A scissor arm needs stiffening from within, because its outside is taken up by neighbours. The arm is S355 tube, 80 x 40 mm with 6 mm walls, so the space inside is 68 x 28 mm. Its corners have a radius of 8 mm outside and 2 mm inside. Pivot bosses of 45 mm diameter pass through it; measure from the first, at 0, to the second, at 550. Both are fitted after your part.

A cross beam joins the arm between 283 and 383 and brings in the ram's thrust. At worst the arm bends in its 80 mm direction with 2 kN m at 30, rising to 4.4 kN m at 275. Beyond the beam the moment is about 1 kN m and falls to nothing at 550. This repeats at every lift, and we want under 130 N/mm² at 275.

Each arm gets two pieces, and each table has two such arms: 2000 pieces a year.

The bare tube has a section modulus of about 22,500 mm³, so 4.4 kN m would give 196 N/mm². Steel helps most far from the middle. I lay one 15 mm thick strip near the top wall and one near the bottom, each 24.5 mm from the centre line. At 26 mm wide they raise the modulus to about 34,500 mm³ and bring the stress to 128.

A strip runs from 30 to 500, clear of both bosses. It has its full width from 190 to 340 and tapers to 10 mm at both ends, because the moment falls away there and a blunt end would make a sudden step in stiffness. The 26 mm leave 2 mm of the tube's 28, so it slides in.

One long edge is straight. It lies against the tube's side wall, where plug welds through the wall can reach it. S355 matches the arm, and the flat profile is laser-cut.

CAD program (OpenSCAD, mm):

```openscad
// Arm doubler. Two lie inside each upper inner arm, widest where the rams bend it most.
// The straight edge, on y = 0, is plug-welded through the wall and ground flush.

$fn = 96;

doubler_at = [30, 190, 340, 500];  // start, full width from and to, end
doubler_w = 26;
doubler_tip = 10;
doubler_t = 15;

module doubler() {
    start = doubler_at[0];
    first = doubler_at[1];
    last = doubler_at[2];
    end = doubler_at[3];

    linear_extrude(height = doubler_t, center = true)
        polygon([
            [start, 0],
            [end, 0],
            [end, doubler_tip],
            [last, doubler_w],
            [first, doubler_w],
            [start, doubler_tip]
        ]);
}

doubler();
```
